- Stiffens a long, low electrical cabinet beside its doors, and holds its back, front, floor and lid at the right distance.
- Datum: front face of the back plate and upper face of the floor.
- The front sheet's inner face is 344 mm out. It is bent into the floor with a 2 mm inner radius. The back plate ends 478 mm up. The lid's underside is 521 mm up from 156 mm out to the front; behind that it slopes upward, and ends 106 mm out.
- Hoses run lengthwise in the corner above the back plate, within 106 mm of it.
- Cables run lengthwise inside, from 80 to 308 mm out and 39 to 445 mm up.
- A 2 mm ceiling, its upper face 478 mm up, shuts the cables off from the hoses, some of which carry water. It butts against the ribs between the electrical bays, which must have no opening there.
- A cable chain lies on the lid, about 15 kg with its cables.
- 480 a year.

Cables want the middle and stiffness wants the rim, so the rib is a frame: a 2 mm sheet, 344 x 521 mm, with one large window. The window reaches from 40 to 314 mm out and from 30 to 456 mm up, which clears the cables on all sides and stops 20 mm below the ceiling. Its 20 mm corners ease the stress where the rim turns and spare the cables a sharp corner; what keeps the frame from racking is the depth of its rim.

What remains is a rim of 22 to 65 mm. It is deepest under the lid, where the chain lies; 15 kg spread over the ribs is no load for it. DC01 suits the thin covers it is welded to.

The upper rear corner is cut away above 478 mm and as far as 106 mm out, so the hoses pass. At the lower front corner, a 3 mm chamfer clears the inside of the bend; a square corner would ride up on it and hold the rib off the floor. One laser cut, no bends, painted with the cabinet.

A rubber edge trim for 2 mm sheet, 1.4 m long, goes all round the window, after painting and before any cable is laid. The ribs stand 811 mm apart, and a cable that sags more than 9 mm between them would lie on a bare cut edge and chafe. The trim takes 2 mm on each side and still clears the cables by 4 mm or more along the straight sides, but by only 0.2 mm in the rounded lower front corner; a cable that sags there rests on the rubber.

CAD program (CadQuery, mm):

```python
"""Cabinet rib. x runs outward from the back plate, z upward; the brief's datum lies at x = 1004, z = 72."""

import cadquery as cq

SKIRT_Z = 70
SHOULDER_Z = 595
RED_X = 1110
CABINET_X = 1350
SHEET = 2
DECK_T = 4
FRAME_X = (800, 1000)
CEILING_Z = 550
PANEL_X = FRAME_X[1] + DECK_T  # the face that carries the electrics


def facing(y):
    """Sketch plane (x, z) at y; it extrudes toward -y, along the cabinet."""
    return cq.Workplane("XZ", origin=(0, y, 0))


def rectangle(a, b, r):
    """A rounded block through the sheet, from a[0] to a[1] in x and b[0] to b[1] in z."""
    return (
        facing(SHEET)
        .moveTo((a[0] + a[1]) / 2, (b[0] + b[1]) / 2)
        .rect(a[1] - a[0], b[1] - b[0])
        .extrude(SHEET)
        .edges("|Y")
        .fillet(r)
    )


def rib_plate():
    inner, outer, low, top = PANEL_X, CABINET_X - SHEET, SKIRT_Z + SHEET, SHOULDER_Z - SHEET
    return (
        facing(SHEET)
        .polyline([(inner, low), (outer - 3, low), (outer, low + 3), (outer, top), (RED_X, top), (RED_X, CEILING_Z), (inner, CEILING_Z)])
        .close()
        .extrude(SHEET)
    )


rib = rib_plate().cut(
    rectangle((PANEL_X + 40, CABINET_X - 32), (SKIRT_Z + 32, CEILING_Z - 22), 20)  # for the cables; a rubber edge trim goes all round it
)

result = rib
```
